Keep fingers and loose leads off a straight run of the lift's timing belt. The belt is endless, 9 mm wide and 3.8 mm thick over its teeth. It runs on edge, from 18.5 to 27.5 mm above a flat painted floor, and must go in and out without being cut.

Take the lead screw's axis as datum. Its bearing block reaches 18 mm toward the run and 27 mm to the rear. The run ends at a 30 mm idler, 512 mm across and 95 mm to the rear of the axis, and slants at 7°. Along the slant there are 483 mm between block and idler. Above the run, machinery comes down to 40 mm above the floor. Behind the run are two more neighbours. A lowered bracket, 29 mm to the rear of the axis, reaches 39 mm toward the run and down to 13 mm above the floor. A bulkhead, 81 mm to the rear, ends 483 mm across, where a notch lets the belt through.

There is no load but a careless hand. Two runs per dock, 120 guards a year.

A belt that can't be opened needs a guard that can, so this is a length of slit PVC cable duct: stock section, one saw cut, no tooling.

The section is 15 mm wide and 30 mm high with 1 mm walls. That leaves 10 mm under the lowered machinery. The slit is in the top and 4 mm wide: the 3.8 mm belt drops in edgeways, the thin lips give, and a fingertip doesn't reach the belt. The belt's upper edge then runs 1.5 mm below the duct's lips. That is 2.5 mm below the top, and behind a slot of up to 4 mm ISO 13857 asks only 2 mm. Behind a 5 mm slot it asks 10 mm: there a fingertip could still touch.

At 485 mm the duct fills the run. It is set about 2 mm from the bearing block, and the gap that is left at the idler takes nothing thicker than 4 mm, the same limit as at the slit. A duct of 472 mm would stop about 10 mm before the idler, measured along the run. That is too short: a 12 mm finger would still fit in beside the idler, where the belt runs on to it. The idler is round and stands behind the belt, so the duct's rear corner, laid as below, still clears it by over 1.5 mm. Its plain flat underside is glued to the floor, so the section needs no holes. Square ends are enough, because the whole duct is laid at the belt's 7°. Its middle line passes 13 mm to the rear of the axis. At 14 mm the duct would clear the bulkhead's edge by only 0.1 mm, too little for a duct that is glued by hand. At 13 mm there is 1.1 mm, and the belt's back still runs over 2 mm from the duct's rear wall.

The part in CadQuery (millimetres):

```python
"""Rear belt guard, centred on the origin: its length lies along z, and its slit faces +y."""

import cadquery as cq

SCREW_X = 545
SCREW_V = 312
SCREW_BLOCK = (36, 54, 16)
GUARD = (15, 30, 1)
GUARD_SLIT = 4
GUARD_L = {"Side": 2 * SCREW_V - SCREW_BLOCK[1] - 2, "Front": 2 * SCREW_X - SCREW_BLOCK[0] - 2, "Rear": 485}


def guard_section():
    w, h, wall = GUARD
    half = [(w / 2, -h / 2), (w / 2, h / 2), (GUARD_SLIT / 2, h / 2), (GUARD_SLIT / 2, h / 2 - wall), (w / 2 - wall, h / 2 - wall), (w / 2 - wall, wall - h / 2)]
    return half + [(-x, y) for x, y in half[::-1]]


kind = "Rear"

guard = cq.Workplane("XY").polyline(guard_section()).close().extrude(GUARD_L[kind] / 2, both=True)

result = guard
```
